Each of the three glazed doors of a dry cabinet, 1,500 a year, needs a body that fills a bay 600 mm wide and 505 mm high and swings past 180°. From the cabinet's left side and front face, 6 mm hinge pins turn at 591.8 mm across and 7.2 mm deep, in bosses 12 mm in diameter inside the door, above a 1.6 mm washer; the sealing plane is 25 mm deep, and a gasket 14 mm wide and 8 mm high when squeezed lies before it, on separate angles 19 mm wide. At mid-height, a pane of 434 × 361 × 5 mm is centred 317 mm across and a handle body of 26 × 100 mm, with a 34 × 110 mm plate in front, 48 mm across; complete, the door weighs about 6 kg, which puts 59 N down and 34 N sideways on its pins.

The door is a tray of 1.2 mm DC01, laser cut, folded, and powder coated after welding. At 598 × 500 mm it leaves 1 mm at each side, 1.6 mm below for the washer and 3.4 mm above. Its depth is 17 mm, the 25 mm to the sealing plane less the 8 mm gasket.

The hinge axis lies 7.2 mm from both the face and the door's edge, so a 12 mm boss touches both sheets and can be welded into the corner. The rear corner then swings on a 12.2 mm radius and clears the sealing plane, 17.8 mm from the axis. The 6.5 mm pin holes lie close to a bend and are drilled after folding.

The rim has no return lip: one wide enough for the gasket would leave the punch no room.

The 418 × 345 mm window lets the glass lap 8 mm all round. The handle's cut-out has 0.2 mm of play on each side, hidden by its plate.

The model, in FreeCAD:

```python
"""Door, seen from the front: x runs right, y down, z into the cabinet.

The origin is the middle of the door's front face, 300 mm from the cabinet's left side.
"""

import FreeCAD as App
import Part
from FreeCAD import Vector

SKIN = 1.2
DOOR_W = 598
DOOR_H = 500
DOOR_T = 17
WINDOW_W, WINDOW_H, WINDOW_R, WINDOW_X = 418, 345, 30, 17
HINGE_Y = 7.2
HINGE_X = DOOR_W / 2 - HINGE_Y
HANDLE_X = -252
HANDLE_BODY = (26, 100, 18)
HANDLE_CUT = (HANDLE_BODY[0] + 0.4, HANDLE_BODY[1] + 0.4)


def channel(w, depth, t, length, bend=1):
    """U section along X; bend is the inside radius in thicknesses."""

    def block(inset, radius):
        y = w / 2 - inset
        box = Part.makeBox(length, 2 * y, depth - inset, Vector(-length / 2, -y, inset))
        edges = [
            e for e in box.Edges
            if abs(e.CenterOfMass.z - inset) < 0.01 and abs(abs(e.CenterOfMass.y) - y) < 0.01
        ]
        return box.makeFillet(radius, edges)

    return block(0, bend * t + t).cut(block(t, bend * t))


def pan(w, h, depth, t, bend=1):
    """Tray on z = 0 with four walls and relieved corners."""
    relief = (2 * bend + 3) * t

    def walls(span, length):
        pair = channel(span, depth, t, length - 2 * t - 0.4, bend)
        for x in (-length / 2, length / 2):
            corner = Vector(x - relief / 2, -span / 2, -relief / 2)
            pair = pair.cut(Part.makeBox(relief, span, relief, corner))
        return pair

    sides = walls(w, h).rotated(Vector(0, 0, 0), Vector(0, 0, 1), 90)
    return walls(h, w).fuse(sides).removeSplitter()


def opening(x, w, h, r):
    """Cutter through the skin with rounded corners, centred on (x, 0)."""
    box = Part.makeBox(w, h, SKIN, Vector(x - w / 2, -h / 2, 0))
    return box.makeFillet(r, [e for e in box.Edges if e.BoundBox.ZLength > SKIN / 2])


part = pan(DOOR_W, DOOR_H, DOOR_T, SKIN)
part = part.cut(opening(WINDOW_X, WINDOW_W, WINDOW_H, WINDOW_R))
part = part.cut(opening(HANDLE_X, *HANDLE_CUT, 2))
part = part.cut(Part.makeCylinder(3.25, DOOR_H, Vector(HINGE_X, -DOOR_H / 2, HINGE_Y), Vector(0, 1, 0)))

result = part.removeSplitter()
Part.show(result)
```
